- Needed: a guard over a lift's ball screw, against dirt and fingers. 600 a year.
- x from the robot's axle, y from the screw's axis, z up from that axis.
- It lies at z 30 on two blocks: one at x −298 to −282, y ±45, with M4 threads at (−290, ±32); one at x −103 to −73, with M4 threads at (−95.2, ±20).
- Between them a crossbar travels, its top at z 28.
- Two position switches stand at (−273, ±78), well below; falling dirt must miss them.
- A laser scanner of 0.45 kg stands on the front end and shares the front screws.
- Room sideways: y ±110.
- A hand may press on the middle with 50 N; the cover must not touch the crossbar.

Both supports are level, so a flat plate needs no bends. I choose 2.28 mm 6061-T6, laser-cut and anodised.

The hand sets the thickness. The free span is 179 mm and the plate 90 mm wide; 50 N in the middle bends it 50 × 179³ / (48 × 69,000 × 89) = 1.0 mm, and the crossbar is 2 mm below.

The plate runs from x −298 to −73, over the full depth of both blocks, and is as wide as the front block. Near the front, two wings reach out to y ±90. Each covers 12 mm beyond its switch's axis outward, forward and aft, so what drops from above lands on the wing. Four 4.5 mm holes meet the blocks' threads. The front pair also takes the scanner's screws, which clamp scanner and cover together.

The part in build123d (millimetres):

```python
"""Screw cover, drawn with its underside on z = 0, which lies 30 above the screw's axis. Keeps dirt and fingers off the ball screw. Its wings roof the two switches that tell that the deck is down."""

import math
from build123d import *

THIN = 2.28
CLEAR = {3: 3.4, 4: 4.5, 5: 5.5, 6: 6.6}
BIG_BUFFER = (25, 25, 6, 18)
HALF = 230
ANGLE, ANGLE_LOW, ANGLE_TOP, ANGLE_STOP = 36, 10, 40, 41  # it works between low and top; the last degree is overtravel
PIVOT_X = 199
CROSSBAR_T = 40
THRUST_T = 30
TAIL_T = 16
TAIL_W = 90
TAIL_GAP = 8
LIMIT_Y = 78
LIMIT_ROOF = 12
SCANNER_X = -297
SCANNER_EARS = 7
SCANNER_HOLES = 64


def cos(degrees):
    return math.cos(math.radians(degrees))


def slide_at(angle):
    """Where the sliding arm ends stand at that arm angle."""
    return PIVOT_X - 2 * HALF * cos(angle)


SLIDE_X, SLIDE_LOW, SLIDE_TOP, SLIDE_STOP = (slide_at(angle) for angle in (ANGLE, ANGLE_LOW, ANGLE_TOP, ANGLE_STOP))
THRUST_X = SLIDE_STOP + CROSSBAR_T / 2 + BIG_BUFFER[1]
TAIL_X = SLIDE_LOW - CROSSBAR_T / 2 - TAIL_GAP
SIDES = (-1, 1)


def outline(corners):
    """A face through corners (x, y) or (x, y, radius)."""
    face = Face(Wire.make_polygon([c[:2] for c in corners]))
    for x, y, radius in (c for c in corners if len(c) > 2):
        face = face.fillet_2d(radius, [face.vertices().sort_by_distance((x, y, 0))[0]])
    return face if face.normal_at().Z > 0 else -face


def mirrored(half, across_x=True):
    """Corners of a half outline, and those of its mirror image about the x or the y axis."""
    return half + [((c[0], -c[1]) if across_x else (-c[0], c[1])) + tuple(c[2:]) for c in reversed(half)]


LIMIT_PLACES = [(SLIDE_LOW - CROSSBAR_T / 2 + 1, LIMIT_Y), (SLIDE_TOP + CROSSBAR_T / 2 + 2, LIMIT_Y)]
DECK_SWITCH = (LIMIT_PLACES[0][0], -LIMIT_Y)
COVER_SCREWS = [(THRUST_X + 8, s * 20) for s in SIDES]
SCANNER_SCREWS = [(SCANNER_X + SCANNER_EARS, s * SCANNER_HOLES / 2) for s in SIDES]

edge, tip, front, rear = TAIL_W / 2, LIMIT_Y + LIMIT_ROOF, DECK_SWITCH[0] - LIMIT_ROOF, DECK_SWITCH[0] + LIMIT_ROOF
with BuildPart() as cover:
    with BuildSketch():
        add(outline(mirrored([(TAIL_X - TAIL_T, edge, 4), (front, edge, 4), (front, tip, 4), (rear, tip, 4), (rear, edge, 4), (THRUST_X + THRUST_T, edge, 4)])))
        with Locations(*SCANNER_SCREWS, *COVER_SCREWS):
            Circle(CLEAR[4] / 2, mode=Mode.SUBTRACT)
    extrude(amount=THIN)

result = cover.part
```
